A flat three-wire lead leaves a small servo through a notch in its end wall. Something must close that notch round the lead and keep the edge from cutting it.

1. The notch is 3.3 mm high, and 5.7 mm wide at its floor and 5.8 mm at its top edge, in a wall 1.15 mm thick. A second case part closes its top edge during assembly.
2. The lead is 4.5 x 1.5 mm. Its axis lies 1.8 mm below the notch's top edge and on its centreline.
3. Free length: 6 mm outside the wall, 1.7 mm inside it, where the circuit board begins.
4. The lead is bent by hand in every direction outside. A separate grip inside takes the pull.
5. It goes on over the lead's bare end before soldering.
6. Grit of 0.5 mm must stay out; use is dry, outdoors.
7. 100,000 a year.

The part must seal by being squeezed and must bend with the lead, so it is moulded in TPE. The mould parts through the lead's plane, and a side core forms the way for the lead.

A neck of 6.0 x 3.6 mm fills the notch with 0.3 mm of squeeze in height; in width the squeeze is 0.3 mm at the floor and 0.2 mm at the top edge. Flanges of 7 x 3.8 mm on both sides of the wall keep it from sliding in or out: 1.5 mm thick outside and 0.9 mm inside.

Through the neck the way is 4.3 x 1.3 mm, 0.2 mm under the lead, so it grips. Toward the outside it flares to 5.0 x 2.4 mm, and a tapered nose 3.8 mm long surrounds it. The lead therefore bends over a widening soft mouth and not over a sharp edge. Flange and nose together stand out 5.3 mm.

The part in FreeCAD (millimetres):

```python
"""Cable collar. Along x, with the case's outer face at x = 0 and the lead on the axis."""

import FreeCAD as App
import Part
from FreeCAD import Vector

HEAD_PROUD = 0.3
COVER_H = 6.8
LOWER_SEAM = HEAD_PROUD + COVER_H
WALL = 1.15
LEAD_Z = 5.3
FLANGE_W, FLANGE_H, FLANGE_T, FLANGE_R = 7.0, 3.8, 1.5, 0.4
SNOUT_L, SNOUT_ROOT, SNOUT_TIP, SNOUT_MOUTH = 3.8, (6.8, 3.7), (6.2, 3.6), (5.0, 2.4)
NECK_W, NECK_DROP, INNER_FLANGE_T, COLLAR_SQUEEZE, GRIP = 6.0, 1.5, 0.9, 0.3, (4.3, 1.3)  # the grip is 0.2 under the lead's size
COLLAR_NECK_L = WALL + 0.15


def slot(x, width, height):
    """A slot's outline across the axis at x, long along y."""
    r = height / 2
    c = width / 2 - r
    return Part.Wire([
        Part.LineSegment(Vector(x, -c, r), Vector(x, c, r)).toShape(),
        Part.Arc(Vector(x, c, r), Vector(x, c + r, 0), Vector(x, c, -r)).toShape(),
        Part.LineSegment(Vector(x, c, -r), Vector(x, -c, -r)).toShape(),
        Part.Arc(Vector(x, -c, -r), Vector(x, -c - r, 0), Vector(x, -c, r)).toShape(),
    ])


def flange_plate(x, thickness):
    """A flange from x on, with its four corners rounded."""
    plate = Part.makeBox(thickness, FLANGE_W, FLANGE_H, Vector(x, -FLANGE_W / 2, -FLANGE_H / 2))
    corners = [e for e in plate.Edges if e.BoundBox.XLength > thickness / 2]
    return plate.makeFillet(FLANGE_R, corners)


def lead_way():
    """The way through the collar: it grips the lead inside the wall and flares toward the mouth."""
    grip = Part.Face(slot(0, *GRIP)).extrude(Vector(COLLAR_NECK_L + INNER_FLANGE_T, 0, 0))
    flare = Part.makeLoft([slot(0, *GRIP), slot(-FLANGE_T - SNOUT_L, *SNOUT_MOUTH)], True)
    return grip.fuse(flare)


top, way = LOWER_SEAM - LEAD_Z, lead_way()
flange = flange_plate(-FLANGE_T, FLANGE_T)
snout = Part.makeLoft([slot(-FLANGE_T, *SNOUT_ROOT), slot(-FLANGE_T - SNOUT_L, *SNOUT_TIP)], True)
# neck in the cover's notch
neck = Part.makeBox(COLLAR_NECK_L, NECK_W, NECK_DROP + top + COLLAR_SQUEEZE,
                    Vector(0, -NECK_W / 2, -NECK_DROP - COLLAR_SQUEEZE / 2))
inner_flange = flange_plate(COLLAR_NECK_L, INNER_FLANGE_T)
collar = flange.multiFuse([snout, neck, inner_flange]).removeSplitter()

result = collar.cut(way).removeSplitter()
Part.show(result)
```
